We need the blade that joins a prosthetic foot's heel spring to its shin unit. It lies behind and under the forefoot blade, which is 55 mm wide.

Datum: the lower bolt's axis on the face between the two blades. Upward: a second M10 bolt at 25 mm, and two 5 mm dowels at 12.5, 7.5 either side. From 12.5 mm up the forefoot blade narrows evenly, to 37 mm wide at its top at 33.5. The shin unit's flange overhangs both blades at 35.5 mm. Downward, that face is straight for 17.5 mm, then turns back 24.5° at R50, forward 81° at R27 and 16° at R73, then runs straight. A 0.25 mm film separates the blades from 34° into the R27 bend onward. The bolts must clamp no gap and no film.

The heel spring is fixed below by two M6 countersunk screws, heads Ø13.44, 57.5 mm along the last straight, 12 either side. At heel strike the heel spring pulls down there with 1.4 kN net, 62 mm ahead of a wedge that pushes up. Yearly need: 1,500.

Carbon-epoxy prepreg, pressed and cured on a form that follows the forefoot blade, gives a light spring that nests against it. Edges and holes are then routed, drilled and reamed in a jig.

The pull of 1.4 kN at 62 mm makes 87 N m at the wedge. With 55 x 6.2 mm, a modulus of 352 mm³, that is about 250 MPa, well inside a laminate of 1,200.

Extra plies make a land 0.25 mm high over the bolted length. It fills the film's gap, so the bolts clamp solid laminate, and it ramps out before the bends. The countersinks are Ø14.5, which sinks the heads 0.5 mm below the face so that they cannot touch the blade above. They leave over 2 mm of straight hole beneath. The last straight is 71 mm long, which puts 13.5 mm of blade ahead of the screws. Its front corners are cut off by 1.5 mm.

The part in CadQuery (millimetres):

```python
"""Coupling spring, as it stands in the foot: x runs forward and z up from the ground at the heel's rear end.

The brief's datum, the lower bolt's axis on the face between the blades, is at (34.5, 0, 115.2), and the upright leans back 6 degrees.
"""

import math
import cadquery as cq

LEAN = 6
SHIN_X, SHIN_Z = 65.8, 77.8
PAD_X = 20.5
BOLT_L = 25
BOLT_HOLE_D = 10.5
LOWER_BOLT_H, BOLT_SPACING = 40.5, 25
DOWEL_D = 5
DOWEL_L = 18
DOWEL_Y = 7.5
DOWEL_PLAY = 0.03
BLADE_W = 55
BLADE_TOP_W, TAPER_H, CORNER_CUT = 37, 53, 1.5  # the uprights narrow above this height on the shin, and the front corners at the heel screws are cut off
FOREFOOT_T = 6.75
COUPLING_T, COUPLING_TOP, COUPLING_L = 6.2, 75.5, 71
UPRIGHT_END, OFFSET_BEND, ANKLE_BEND, INSTEP_R, SLOPE = 23, (50, -24.5), (27, 81), 73, 11.5
FILM_T = 0.25
LAND_FOOT, LAND_RAMP = 30, 3  # down to this height, two more plies in the coupling spring fill the film's gap, so that the bolts clamp nothing that creeps
HEEL_SCREW_X = 13.5
HEEL_SCREW_Y = 12
HEEL_HOLE_D = 6.6
COUNTERSINK_D = 14.5


def way(degrees):
    return cq.Vector(math.cos(math.radians(degrees)), math.sin(math.radians(degrees)))


def course(start, heading, legs, aside=0):
    """The ends of each leg as (point, heading), on a line that runs so far to the left of the course."""
    point = start + way(heading + 90) * aside
    marks = [(point, heading)]
    for leg in legs:
        if isinstance(leg, tuple):
            radius, turn = leg
            arm = math.copysign(radius, turn) - aside
            point = point + (way(heading + 90) - way(heading + turn + 90)) * arm
            heading += turn
        else:
            point = point + way(heading) * leg
        marks.append((point, heading))
    return marks


def strip(one, other):
    """The side view of a spring between two courses."""
    marks = one + other[::-1]
    start = marks[0][0]
    outline = cq.Workplane("XZ").moveTo(start.x, start.y)
    for (_, before), (end, after) in zip(marks, marks[1:]):
        if before == after:
            outline = outline.lineTo(end.x, end.y)
        else:
            outline = outline.tangentArcPoint((end.x, end.y), relative=False)
    return outline.close()


def frame_at(point, heading):
    """A place in the side view, with its x along the heading."""
    return cq.Location((point.x, 0, point.y), (0, 1, 0), -heading)


def on_shin(x, h):
    """A point of the side view, ahead of the shin axis and up it."""
    return cq.Vector(SHIN_X, SHIN_Z) + way(LEAN) * x + way(LEAN + 90) * h


SHIN = frame_at(on_shin(0, 0), LEAN)
BOLT_HEIGHTS = (LOWER_BOLT_H, LOWER_BOLT_H + BOLT_SPACING)
DOWEL_H = LOWER_BOLT_H + BOLT_SPACING / 2
INSTEP_BEND = (INSTEP_R, 90 - LEAN - SLOPE - OFFSET_BEND[1] - ANKLE_BEND[1])
COUPLING_UNDER = -FILM_T - COUPLING_T
FOREFOOT_X = PAD_X + FOREFOOT_T


def blade_course(top, length, aside):
    """From a height on the shin to a length beyond the instep, beside the forefoot spring's rear face."""
    return course(on_shin(-FOREFOOT_X, top), LEAN - 90, [top - UPRIGHT_END, OFFSET_BEND, ANKLE_BEND, INSTEP_BEND, length], aside)


COUPLING_END = blade_course(COUPLING_TOP, COUPLING_L, COUPLING_UNDER)[-1][0]
MIDFOOT = frame_at(COUPLING_END, -SLOPE)
BLADE_SEAM = SHIN * cq.Location((-FOREFOOT_X, 0, 0), (0, 1, 0), -90)


def coupling_courses():
    """Its front face stands out as a land under the bolts."""
    under, over = blade_course(COUPLING_TOP, COUPLING_L, COUPLING_UNDER), blade_course(COUPLING_TOP, COUPLING_L, -FILM_T)
    land = [(on_shin(-FOREFOOT_X - back, h), LEAN - 90) for back, h in ((0, COUPLING_TOP), (0, LAND_FOOT), (FILM_T, LAND_FOOT - LAND_RAMP))]
    return under, land + over[1:]


def top_taper(top):
    """How far an upright's edge is cut back, as (height on the shin, depth)."""
    return [(TAPER_H, 0), (top, (BLADE_W - BLADE_TOP_W) / 2)]


def corner_taper():
    """The same for the front corners of the coupling spring and the heel spring."""
    return [(-CORNER_CUT, 0), (0, CORNER_CUT)]


def edge_cutter(plane, taper):
    """What a taper along the plane's x takes off both edges of a blade."""
    half, (start, _), (end, deep) = BLADE_W / 2, taper[0], taper[-1]
    return (
        cq.Workplane(plane)
        .polyline([(x, half - depth) for x, depth in taper] + [(end + 1, half - deep), (end + 1, half + 1), (start, half + 1)])
        .close()
        .extrude(2 * FOREFOOT_T, both=True)
        .mirror("XZ", union=True)
    )


def upright_cutter(top):
    """The taper of an upright, and its holes for bolts and dowels."""
    seam = cq.Plane(BLADE_SEAM)
    bolts = (
        cq.Workplane(seam)
        .pushPoints([(h, 0) for h in BOLT_HEIGHTS])
        .circle(BOLT_HOLE_D / 2)
        .extrude(BOLT_L, both=True)
    )
    dowels = (
        cq.Workplane(seam)
        .pushPoints([(DOWEL_H, side * DOWEL_Y) for side in (-1, 1)])
        .circle((DOWEL_D + DOWEL_PLAY) / 2)
        .extrude(DOWEL_L, both=True)
    )
    return edge_cutter(seam, top_taper(top)).union(bolts).union(dowels)


spring = (
    strip(*coupling_courses())
    .extrude(BLADE_W / 2, both=True)
    .cut(upright_cutter(COUPLING_TOP))
    .cut(edge_cutter(cq.Plane(MIDFOOT), corner_taper()))
    .copyWorkplane(cq.Workplane(cq.Plane(MIDFOOT * cq.Location((0, 0, COUPLING_T)))))
    .pushPoints([(-HEEL_SCREW_X, side * HEEL_SCREW_Y) for side in (-1, 1)])
    .cskHole(HEEL_HOLE_D, COUNTERSINK_D, 90, depth=COUPLING_T + 1)
)

result = spring
```
